This shaft turns the sample tray of a laboratory autosampler, at 300 a year, under drips and acid fumes. Heights run from the lower face of its belt pulley, which has a 12 mm bore, reaches up to 32 mm and clamps with an M4 set screw at 13.5 mm: two ball bearings, 12 × 28 × 8 mm, sit at 32 to 40 and 67 to 75 mm and are both pressed on from below, with a loose spacer, 12.2 mm in bore and 27 mm long, between their inner rings to stop the lower one, and a tray carrier with a 12 mm bore, 15 mm deep, stands at 79.5 mm with its set screw at 89 mm, on the same side as the pulley's. The torque peaks at 0.9 N m, and a hand may push the tray sideways with 50 N at a height of up to 227.5 mm.

The side push rules: the upper bearing's middle is at 71 mm, so the moment there is 50 × 156.5 = 7.8 N m, and a 12 mm shaft sees 46 MPa. Stainless 303 turns well, stands light acid fumes once passivated, and bears that easily.

One collar, 16 mm across and 4.5 mm high, does two jobs: the upper bearing stops against it from below, and the tray carrier stands on it.

Both bearings come from below, so the upper one has to pass the lower seat. That seat is 12.006 mm and the upper one 12.010, and between them the shaft is relieved to 11.8 mm, so the hard pressing is short. The pulley's end is 11.97 mm and the nose 11.96, which slide into their bores.

Two flats, 5.5 mm from the axis and in line, take the set screws. They keep burrs off the fits and fix the tray's direction to the pulley's.

CAD program (build123d, mm):

```python
"""Spindle."""

from build123d import *

Z_PAN = 164
WALL = 3.5
DAIS_H = 9
BEARING_SPAN = 35
Z_QUILL_TOP = Z_PAN + DAIS_H - WALL
Z_LOWER_BEARING = Z_QUILL_TOP - 8 - BEARING_SPAN
Z_TRAY_PULLEY = 94.5
Z_TURNTABLE = 174
SPINDLE_D, SPINDLE_FLAT, SPINDLE_NOSE = 12, 5.5, 15
BEARING_GRIP, JOURNAL_GRIP = 0.01, 0.006  # the interference at the upper bearing's seat, and the smaller one at the lower bearing's
SLIP = 0.03
Z_PULLEY_SCREW, Z_TURNTABLE_SCREW = 108, 184


def half_section(points):
    """The face to revolve about z, from corners (radius, z); a third number rounds the way there with that radius."""
    with BuildSketch(Plane.XZ) as section:
        with BuildLine():
            for a, b in zip(points, points[1:] + points[:1]):
                if len(b) == 3:
                    RadiusArc(a[:2], b[:2], b[2])
                else:
                    Line(a[:2], b[:2])
        make_face()
    return section.sketch


Z_SHOULDER, Z_NOSE, Z_LOWER_SEAT = Z_QUILL_TOP - Z_TRAY_PULLEY, Z_TURNTABLE - Z_TRAY_PULLEY, Z_LOWER_BEARING - Z_TRAY_PULLEY
SHANK_R, LOWER_SEAT_R, UPPER_SEAT_R = [(SPINDLE_D + fit) / 2 for fit in (-SLIP, JOURNAL_GRIP, BEARING_GRIP)]
RELIEF, RELIEF_R = (Z_LOWER_SEAT + 8, Z_SHOULDER - 8), 5.9
SPINDLE = [(0, 0), (5.5, 0), (SHANK_R, 0.5), (SHANK_R, Z_LOWER_SEAT - 0.5), (LOWER_SEAT_R, Z_LOWER_SEAT), (LOWER_SEAT_R, RELIEF[0]), (RELIEF_R, RELIEF[0]),
           (RELIEF_R, RELIEF[1]), (LOWER_SEAT_R, RELIEF[1]), (UPPER_SEAT_R, RELIEF[1] + 0.5), (UPPER_SEAT_R, Z_SHOULDER), (8, Z_SHOULDER), (8, Z_NOSE),
           (5.98, Z_NOSE), (5.98, Z_NOSE + SPINDLE_NOSE - 1.5), (5.48, Z_NOSE + SPINDLE_NOSE - 1), (0, Z_NOSE + SPINDLE_NOSE - 1)]
SPINDLE_FLATS, FLAT_L = (Z_PULLEY_SCREW - Z_TRAY_PULLEY, Z_TURNTABLE_SCREW - Z_TRAY_PULLEY - 0.5), 5


def cut_flat(distance, z, length=FLAT_L):
    """A flat for a set screw on the shaft that is being built."""
    with Locations((distance, 0, z)):
        Box(4, 12, length, align=(Align.MIN, Align.CENTER, Align.CENTER), mode=Mode.SUBTRACT)


with BuildPart() as spindle:
    revolve(half_section(SPINDLE), Axis.Z)
    for z in SPINDLE_FLATS:
        cut_flat(SPINDLE_FLAT, z)

result = spindle.part
```
